This is the body of the control box on a valve. It must keep its electrical parts tight to IP67, though their targets move below. Heights are from its lower face, on the valve's axis.

- Below: an adapter with a 112 mm flange for a V clamp, a 97.2 mm spigot 2 high, and a 3.2 mm keyway at 45°.
- An 18 mm steel cam, its top at 77, moves 42 down. A ring magnet at -28.5 moves in a sleeve, 42 mm outside.
- Board, 42 x 128, with Hall switches 12 mm from the axis; its tail reads the magnet, down to -35.5.
- Solenoid block at 46: outlets at x -40, y 0 and ±22; supply and exhaust at x -27, y ±26. Its 3.9 mm tapping screw, at x -26.5, y 0, goes 11 deep.
- G1/8: three outlets on -x, inlet on +y, silencer on -y, relief valve on +y. One M16x1.5 gland on -y.
- Cap, 134 mm across, on a 126 x 2 O-ring, turned on by 12° with four lugs.

Air is at 5 bar. 1,800 a year.

Nothing that moves should pass through a seal of this box. A floor therefore parts the dry room from the hollow below, and rises round the cam as a closed tower. Before the Hall switches the tower's wall is 1.2 mm thick, so they stand 3 mm from the cam. A closed well hangs from the floor for the board's tail, with 1.1 mm of wall toward the magnet.

All this, with five air ducts, is one moulding in glass-filled polyamide, which 1,800 a year justify. The ducts lead from the ports to risers under the solenoid block, so no hoses are needed inside. They taper from 3.1 mm in bore behind the ports to 2.35 at the foot of the inlet's riser, with at least 0.9 of wall: 0.5 × 3.1 / (2 × 0.9) = 0.9 N/mm² at 5 bar. The port and gland threads are tapped afterwards.

Ribs on the floor guide the board. The rim, 128.6 mm across, has the O-ring's groove and four bayonet slots, and a step in the seam stops the cap after 12°. Below, a tapered flange takes the V clamp, and a 3 mm key sets the angle.

A second cable entry, on -y, is moulded shut in the shape of a plug. The ring groove round that plug is 4 mm deep, which leaves 1.4 mm of wall to the dry room. A groove 5 mm deep would leave only 0.4, which is too thin to trust for IP67.

The model, in build123d:

```python
"""Top base. Its lower face is z = 0; names that end in _Z, and HEIGHT, count from 748 below that face."""

from math import atan, cos, degrees, radians, sin, tan
from build123d import *

SLIP = 0.1
RUN = 0.2
LOOSE = 0.4
EDGE, LEAD = 0.5, 1.5  # broken edge, lead-in
BROKEN = -EDGE  # the chamfered corner of a half section
RING_SEAT = 0.3  # a sealing ring sits this tight on its groove's floor, on the diameter
DRAFT = 1  # degrees, on mouldings
CROSS = (0, 90, 180, 270)
G8_D = 9.73
G8_CORE = 8.8
G8_DEPTH = 8.5
FINE_PITCH = 1.5
DRILL_POINT = 140
TAPPING_LENGTH = 25
TAPPING_PILOT = 3.3
PORT_DRILLED = 10
WALL = 3
CLAMP_Z = 748
RIM_D, RIM_T, RIM_ROOT_T = 112, 3, 4  # the tapered flanges under the clamp ring
KEY_W, KEY_ANGLE = 3, 45  # sets the box's angle on the adapter
TOP_NECK_D = 104
TOP_FOOT_D = 120
TOP_D = 134
TOP_FOOT_Z = 759
CAP_Z = 807
HEIGHT = 902
TOP_FLOOR_Z = TOP_FOOT_Z + WALL
CAP_WALL, TOP_RIM_D, TOP_RIM_Z, TOP_BORE = 2.5, 128.6, 821, 123.4
BAYONET_Z, BAYONET_H, BAYONET_DEPTH, BAYONET_ARC, TWIST = 815, 3, 0.7, 10, 12
CAP_RING, CAP_RING_Z, CAP_GROOVE_W = (126, 2), 811.5, 2.7
TOOTH_ANGLE, TOOTH_ARC, TOOTH_H = 160, 62, 2.5  # the step in the seam that the cap turns up to
PANEL_ANGLE = 45
PANEL_W = 34
PANEL_R = 67.1
PANEL_Z = 772
PLATE_W = 25
OUTLET_X, OUTLET_Z, OUTLET_YS = -70, 781, {1: 0, 2: 22, 3: -22}
SUPPLY_X, SUPPLY_FACE, INLET_Z, EXHAUST_Z, BOSS_D = -27, 64.5, 774, 786, 16
RELIEF_X, RELIEF_FACE, RELIEF_Z = -8, 70, 791
BLANK_X, BLANK_Z, GLAND_X, GLAND_Z, GLAND_FACE, GLAND_BOSS_D, GLAND_THREAD_D = 16, 778, 41, 783, 66, 23, 16
GLAND_TAPPED, PLUG_D, PLUG_H, PLUG_FLATS = 10, 17, 4, 8  # the groove round the plug leaves 1.4 of wall to the dry room
DUCT_D, DUCT_BORE, POST_D, DECK_X, DECK_Z = 5.1, 3.3, 7.5, -6, 782.5
TOWER_D, TOWER_BORE, TOWER_TOP_Z = 25.8, 21.4, 832
TOWER_TAPER = (TOWER_TOP_Z - TOP_FOOT_Z) * tan(radians(DRAFT / 2))  # it leaves the cam 1.1 a side
BLOCK_Z = 794
BLOCK_SIZE = (34, 62, 14)
BLOCK_PORT_X = -40
BLOCK_SUPPLY_Y = 26
BLOCK_SCREW_X = -26.5
HEEL_X, HEEL_Y, HEEL_D = -17.5, 20, 3  # two pins under the block, so that its screw presses it onto the outlets' risers
BOARD_R = 12
BOARD_W = 42
BOARD_T = 1.6
SENSOR_SIZE = (7, 10, 7)  # the Hall switches, whose faces stand 3 from the cam
BOARD_SHIFT = (BOARD_T + SENSOR_SIZE[2]) / 2  # the board stands beside the axis, so that its Hall switches look at the cam
BOARD_ANGLE = PANEL_ANGLE - degrees(atan(BOARD_SHIFT / (BOARD_R + BOARD_W)))
TAIL_R = 23.4
TAIL_W = 13
TAIL_Z = 712.5
WELL_ROOM, WELL_WALL, WELL_FRONT_WALL = 10, 2, 1.1
CARD_SLOT, CARD_RIB, CARD_GUIDE_H, CARD_FEET = 1.9, 2.1, 58, (8, 50)  # the ribs behind the board, and the inner and outer one before it
PROP_RS, PROP_T, PROP_W, PROP_H = (13.5, 49.5), 3, 5, 80  # the ribs that back the board on either side of its terminals
DOWN = (Align.CENTER, Align.CENTER, Align.MAX)


def outline(points, datum=0, plane=Plane.XZ):
    """A half section through (radius, height), with the height datum at its origin. A third size rounds that corner or, if negative, chamfers it."""
    with BuildSketch(plane) as sketch:
        with BuildLine():
            Polyline([(p[0], p[1] - datum) for p in points], close=True)
        make_face()
        for r, z, size in (p for p in points if len(p) == 3):
            corner = sketch.vertices().sort_by_distance((r, z - datum, 0))[0]
            if size > 0:
                fillet(corner, size)
            else:
                chamfer(corner, -size)
    return sketch.sketch


def band(bore, outside, z, height):
    """The half section of a plain ring or groove."""
    return outline([(bore / 2, z), (outside / 2, z), (outside / 2, z + height), (bore / 2, z + height)])


def blind_hole(d, depth, core, drilled):
    """A thread from z = 0 down, with its chamfer, and the core hole and the drill's point under it."""
    point = core / 2 / tan(radians(DRILL_POINT / 2))
    with BuildPart() as part:
        revolve(outline([(0, 0), (core / 2, 0), (core / 2, -drilled), (0, -drilled - point)]))
        revolve(outline([(0, 0), (d / 2 + RUN, 0), (d / 2, -RUN), (d / 2, -depth), (0, -depth)]))
    return part.part


def boss(d, length, draft=DRAFT):
    """A moulded boss that is d across at z = 0 and grows from there down."""
    with BuildPart() as part:
        Cone(d / 2 + length * tan(radians(draft)), d / 2, length, align=DOWN)
    return part.part


def cored_hole(d, depth, draft=DRAFT / 2):
    return boss(d, depth, -draft)


def g8_port(depth=PORT_DRILLED):
    with BuildPart() as part:  # ISO 228 G1/8, from z = 0 down
        revolve(outline([
            (0, 0), (G8_D / 2 + RUN, 0), (G8_D / 2, -RUN), (G8_D / 2, -G8_DEPTH), (G8_CORE / 2, -G8_DEPTH), (G8_CORE / 2, -depth), (0, -depth)]))
    return part.part


def moulded_port(bore, length, depth=PORT_DRILLED):
    with BuildPart() as part:
        add([g8_port(depth), cored_hole(bore, length)])
    return part.part


def hexagon(flats, plane=Plane.XY):
    with BuildSketch(plane) as sketch:
        RegularPolygon(flats / 2, 6, major_radius=False)
    return sketch.sketch


def polar(r, angle, z=0):
    return Vector(r * cos(radians(angle)), r * sin(radians(angle)), z)


def facing(point, angle):
    """An upright plane through the point that looks outward at the angle; its y runs up."""
    return Plane(point, x_dir=polar(1, angle + 90), z_dir=polar(1, angle))


def leaning(r, z, lean):
    """A plane on the panel's side, whose top leans toward the axis by so much a mm."""
    return Plane(polar(r, PANEL_ANGLE, z), x_dir=polar(1, PANEL_ANGLE + 90), z_dir=polar(1, PANEL_ANGLE, lean))


def air_ducts(datum):
    """For the three outlets, the inlet and the exhaust: the port's seat, and the point under the solenoid block that it leads to."""
    outlets = [(facing((OUTLET_X, y, OUTLET_Z - datum), 180), Vector(BLOCK_PORT_X, y, OUTLET_Z - datum)) for y in OUTLET_YS.values()]
    return outlets + [
        (facing((SUPPLY_X, side * SUPPLY_FACE, z - datum), side * 90), Vector(SUPPLY_X, side * BLOCK_SUPPLY_Y, z - datum))
        for side, z in ((1, INLET_Z), (-1, EXHAUST_Z))]


def port_depth(seat):
    """The two outer outlets have longer bosses, which are cored deeper."""
    return PORT_DRILLED + (2.5 if seat.origin.X == OUTLET_X and seat.origin.Y else 0)


def sector(bore, outside, z, height, start, arc):
    """A length of a plain ring, from the angle start onward."""
    with BuildPart() as part:
        revolve(band(bore, outside, z, height).rotate(Axis.Z, start), revolution_arc=arc)
    return part.part


def arch(seat, d, length, height):
    """What lies round a duct behind its seat: a rib with a round back, which stands on the height or hangs from it."""
    rise, slope = height - seat.origin.Z, tan(radians(DRAFT / 2))
    way, foot = (1 if rise > 0 else -1), d / 2 + abs(rise) * slope
    with BuildPart() as part:
        with BuildSketch(seat):
            with BuildLine():
                ThreePointArc((-d / 2, 0), (0, -way * d / 2), (d / 2, 0))
                Polyline((d / 2, 0), (foot, rise), (-foot, rise), (-d / 2, 0))
            make_face()
        extrude(amount=length + 1, dir=-seat.z_dir)
        split(bisect_by=Plane(seat.offset(-length).origin, z_dir=seat.z_dir + Vector(0, 0, 2 * way * slope)))
    return part.part


def card_guide(r, width, offset, thickness, height):
    """A rib that guides the board, from the radius r outward; its middle lies by the offset behind the board's."""
    with BuildPart() as part:
        with BuildSketch(Plane.XY.rotated((0, 0, BOARD_ANGLE)).offset(TOP_FLOOR_Z - CLAMP_Z)), Locations((r + width / 2, BOARD_SHIFT + offset)):
            Rectangle(width, thickness)
        extrude(amount=height, taper=DRAFT / 2)
    return part.part


def well(front=0, wall=0):
    """The room for the board's tail, which hangs from the base's floor beside the magnet's sleeve; with its walls, the outside"""
    foot, depth = TAIL_Z - EDGE - wall, WELL_ROOM + BOARD_T + EDGE
    with BuildPart() as part:
        with BuildSketch(Plane.XY.rotated((0, 0, BOARD_ANGLE)).offset(foot - CLAMP_Z)), Locations((TAIL_R - RUN - front, BOARD_SHIFT + CARD_SLOT / 2 - RUN + wall)):
            Rectangle(TAIL_W + LOOSE + front + wall, depth + 2 * wall, align=(Align.MIN, Align.MAX))
        extrude(amount=TOP_FLOOR_Z - foot, taper=-DRAFT / 2)
    return part.part


def top_room():
    """The sealed room in the base, round the deck, the sensor tower, the ducts with their risers, and the card guides"""
    datum, ducts = CLAMP_Z, air_ducts(CLAMP_Z)
    floor, block, edge, cheek = TOP_FLOOR_Z - datum, BLOCK_Z - datum, BOARD_R + BOARD_W, (CARD_SLOT + CARD_RIB) / 2
    flat = outline([(BOARD_R - SLIP, TOP_FLOOR_Z), (TOWER_D, TOP_FLOOR_Z), (TOWER_D, TOWER_TOP_Z), (BOARD_R - SLIP - TOWER_TAPER, TOWER_TOP_Z)], datum)
    with BuildPart() as part:
        revolve(outline([
            (TOWER_D / 2, TOP_FLOOR_Z), (TOP_FOOT_D / 2 - WALL + EDGE, TOP_FLOOR_Z, 1), (TOP_BORE / 2 - LOOSE, BLOCK_Z - 9), (TOP_BORE / 2, TOP_RIM_Z),
            (TOP_BORE / 2, HEIGHT), (0, HEIGHT), (0, TOWER_TOP_Z), (TOWER_D / 2 - TOWER_TAPER, TOWER_TOP_Z, WALL)], datum))
        extrude(flat.rotate(Axis.Z, BOARD_ANGLE), TOWER_D / 2, both=True)  # the tower's wall is thin before the Hall switches
        with BuildSketch(Plane.XY.offset(floor)):
            Circle(TOP_NECK_D / 2 - 1)
            split(bisect_by=Plane.YZ.offset(DECK_X), keep=Keep.BOTTOM)
        extrude(amount=DECK_Z - TOP_FLOOR_Z, taper=DRAFT, mode=Mode.SUBTRACT)
        for seat, end in ducts:
            add(arch(seat, DUCT_D, (seat.origin - end).length, floor), mode=Mode.SUBTRACT)
            add(arch(seat, BOSS_D - WALL, port_depth(seat) + LEAD, floor), mode=Mode.SUBTRACT)
            with Locations((end.X, end.Y, block)):
                add(boss(POST_D, BLOCK_Z - DECK_Z), mode=Mode.SUBTRACT)
        with Locations((BLOCK_SCREW_X, 0, block)):
            add(boss(POST_D, BLOCK_Z - DECK_Z), mode=Mode.SUBTRACT)
        with Locations((HEEL_X, -HEEL_Y, block), (HEEL_X, HEEL_Y, block)):
            add(boss(HEEL_D, BLOCK_Z - DECK_Z), mode=Mode.SUBTRACT)
        for r, width, foot in ((BOARD_R - 2 * WALL, 3 * WALL, CARD_FEET[0]), (edge - WALL, 5 * WALL, CARD_FEET[1])):
            add(card_guide(r, width, cheek, CARD_RIB, CARD_GUIDE_H), mode=Mode.SUBTRACT)
            add(card_guide(r, width, -cheek, CARD_RIB, foot), mode=Mode.SUBTRACT)
        add(card_guide(edge + RUN, 4 * WALL, 0, WALL + 1, CARD_GUIDE_H), mode=Mode.SUBTRACT)
        add([card_guide(r, PROP_T, (CARD_SLOT + PROP_W) / 2, PROP_W, PROP_H) for r in PROP_RS], mode=Mode.SUBTRACT)
        add(well())
    return part.part


def top_hollow():
    """The room under the base's floor, deck and tower, in which the cam travels"""
    datum, hollow, tower = CLAMP_Z, TOP_NECK_D / 2 - WALL, TOWER_BORE / 2
    with BuildPart() as part:
        revolve(outline([
            (0, datum), (hollow, datum), (hollow - RUN, TOP_FOOT_Z), (tower, TOP_FOOT_Z),
            (tower - TOWER_TAPER, TOWER_TOP_Z - CAP_WALL, 1), (0, TOWER_TOP_Z - CAP_WALL)], datum))
        with BuildSketch(Plane.XY.offset(TOP_FOOT_Z - datum)):
            Circle(hollow - EDGE)
            split(bisect_by=Plane.YZ.offset(DECK_X - WALL), keep=Keep.BOTTOM)
        extrude(amount=DECK_Z - WALL - TOP_FOOT_Z, taper=DRAFT)
        for seat, end in (duct for duct in air_ducts(datum) if duct[1].Z < DECK_Z - datum):
            add(arch(seat, DUCT_D, (seat.origin - end).length + DUCT_D / 2, DECK_Z - datum), mode=Mode.SUBTRACT)
        with BuildSketch(Plane.XY.rotated((0, 0, KEY_ANGLE))), Locations((hollow, 0)):
            Rectangle(WALL + 1, KEY_W)
        extrude(amount=TOP_FOOT_Z - datum, taper=-DRAFT, mode=Mode.SUBTRACT)
        add(well(WELL_FRONT_WALL, WELL_WALL), mode=Mode.SUBTRACT)
    return part.part


def cable_entry(x, z, datum):
    return facing((x, -GLAND_FACE, z - datum), 270)


def relief_seat(datum):
    return facing((RELIEF_X, RELIEF_FACE, RELIEF_Z - datum), 90)


def side_holes(datum):
    """The air ports with their ducts, the relief port and the gland's hole: each seat, and the hole behind it."""
    gland, vent = cable_entry(GLAND_X, GLAND_Z, datum), relief_seat(datum)
    core = GLAND_THREAD_D - FINE_PITCH
    return [(seat, seat * moulded_port(DUCT_BORE, (seat.origin - end).length + DUCT_BORE / 2, port_depth(seat))) for seat, end in air_ducts(datum)] + [
        (vent, vent * moulded_port(G8_CORE - 2, BOSS_D)),
        (gland, gland * (blind_hole(GLAND_THREAD_D, GLAND_TAPPED, core, GLAND_TAPPED + WALL) + cored_hole(core, GLAND_FACE / 2 + WALL)))]


datum, neck, rim, groove = CLAMP_Z, TOP_NECK_D / 2, TOP_RIM_D / 2, (CAP_RING[0] + RING_SEAT) / 2
low, high = CAP_RING_Z - CAP_GROOVE_W / 2, CAP_RING_Z + CAP_GROOVE_W / 2
blank = cable_entry(BLANK_X, BLANK_Z, datum)
with BuildPart() as part:
    # Clamp flange, neck, bowl, and the rim with its O-ring groove
    revolve(outline([
        (0, datum), (RIM_D / 2, datum), (RIM_D / 2, datum + RIM_T), (neck, datum + RIM_ROOT_T), (neck, TOP_FOOT_Z - EDGE, 1), (TOP_FOOT_D / 2, TOP_FOOT_Z, 2),
        (TOP_D / 2, CAP_Z - SLIP), (rim, CAP_Z), (rim, low - SLIP), (groove, low), (groove, high), (rim, high + SLIP),
        (rim, TOP_RIM_Z, BROKEN), (TOWER_D, TOP_RIM_Z), (TOWER_D, TOWER_TOP_Z), (0, TOWER_TOP_Z)], datum))
    add(sector(TOP_BORE, TOP_D - LOOSE, CAP_Z - RUN - datum, TOOTH_H + RUN, TOOTH_ANGLE, TOOTH_ARC))
    for a in CROSS:  # bayonet slots
        slot, start = (TOP_RIM_D - 2 * BAYONET_DEPTH - LOOSE, TOP_D, BAYONET_Z - RUN - datum), a - BAYONET_ARC / 2 - EDGE
        add(sector(*slot, BAYONET_H + LOOSE, start, BAYONET_ARC + TWIST), mode=Mode.SUBTRACT)
        add(sector(*slot, TOP_RIM_Z - CAP_Z, start + TWIST, BAYONET_ARC + 2 * EDGE), mode=Mode.SUBTRACT)

    # The panel, with the field for the type plate, leans in with the bowl to keep its wall thin
    lean, middle = (TOP_D - TOP_FOOT_D) / 2 / (CAP_Z - TOP_FOOT_Z), (PANEL_Z + CAP_Z) / 2
    panel = outline([(0, PANEL_Z - 2), (PANEL_R - lean * (CAP_Z - PANEL_Z), PANEL_Z, 2), (PANEL_R, CAP_Z - RUN), (0, CAP_Z - RUN)], datum)
    extrude(panel.rotate(Axis.Z, PANEL_ANGLE), PANEL_W / 2, both=True)
    with BuildSketch(leaning(PANEL_R - lean * (CAP_Z - middle), middle - datum, -lean).offset(-EDGE)):
        RectangleRounded(PLATE_W, PLATE_W, 2)
    extrude(amount=1, taper=-50, mode=Mode.SUBTRACT)

    # Bosses
    with Locations(relief_seat(datum), *[seat for seat, _ in air_ducts(datum)]):
        add(boss(BOSS_D, neck / 2))
    with Locations(cable_entry(GLAND_X, GLAND_Z, datum), blank):
        add(boss(GLAND_BOSS_D, GLAND_FACE / 2 + WALL))

    # The second cable entry is moulded shut in the shape of its plug
    with Locations(blank):
        add(cored_hole(PLUG_D + 2.5, PLUG_H) - boss(PLUG_D, PLUG_H), mode=Mode.SUBTRACT)
    extrude(hexagon(PLUG_FLATS, blank), -PLUG_H, taper=DRAFT, mode=Mode.SUBTRACT)

    # Inside
    add(well(WELL_FRONT_WALL, WELL_WALL))
    add([top_room(), top_hollow(), *[hole for _, hole in side_holes(datum)]], mode=Mode.SUBTRACT)
    for _, end in air_ducts(datum):
        with Locations((end.X, end.Y, BLOCK_Z - datum)):
            add(cored_hole(DUCT_BORE - 0.6, BLOCK_Z - datum - end.Z), mode=Mode.SUBTRACT)
    with Locations((BLOCK_SCREW_X, 0, BLOCK_Z - datum)):
        add(cored_hole(TAPPING_PILOT + SLIP, TAPPING_LENGTH - BLOCK_SIZE[2] + 1), mode=Mode.SUBTRACT)

result = part.part
```
